A dredging robot of nearly half a tonne is craned in and out of the water by four eyes, two on each side of its steel hull. Each eye takes a shackle with a 22 mm pin and bears 2.3 kN straight up, which is twice an equal share of the weight, or 4.6 kN if the front pair carries it all. It sits on the outside of a vertical wall of 5 mm steel; at a bend line the wall turns inward and goes on as a roof that rises at 30 degrees. Leave room for the shackle behind the eye. A water hose slides behind one of them, and people grip them. Build quantity: 240 a year.

A flat plate laid against the wall puts the upward pull almost in the wall's own plane, so I need no bracket. It is laser-cut from 8 mm S355 and welded on.

The hole is 24 mm, for the 22 mm pin, in a round head of 22 mm radius. That leaves 10 mm of steel on each side: at worst 4,600 / (2 x 10 x 8) = 29 MPa. The plate is 44 mm wide, and its foot lies 72 mm below the hole. I set the hole 36 mm above the bend line, where the roof has already drawn back 36 / tan 30 = 62 mm and the shackle can turn. The other 36 mm lap the vertical wall for the welds. The foot's corners have a 5 mm radius, so the weld can run round them. Hands and a hose touch the edges, so the blank is tumbled before welding and painting.

The model, in FreeCAD:

```python
"""Lifting eye."""

import FreeCAD as App
import Part
from FreeCAD import Vector

EYE_R = 22
EYE_T = 8

left = Vector(-EYE_R, 0, 0)
right = Vector(EYE_R, 0, 0)

outline = Part.Wire([
    *Part.makePolygon([left, Vector(-EYE_R, -72, 0), Vector(EYE_R, -72, 0), right]).Edges,
    Part.Arc(right, Vector(0, EYE_R, 0), left).toShape(),
])
part = Part.Face(outline).extrude(Vector(0, 0, EYE_T))

# Upright edges at the two foot corners
corners = [
    e for e in part.Edges
    if e.CenterOfMass.y < -71 and abs(e.CenterOfMass.z - EYE_T / 2) < 0.01
]
part = part.makeFillet(5, corners)

part = part.cut(Part.makeCylinder(24 / 2, EYE_T + 2, Vector(0, 0, -1)))

result = part
Part.show(result)
```
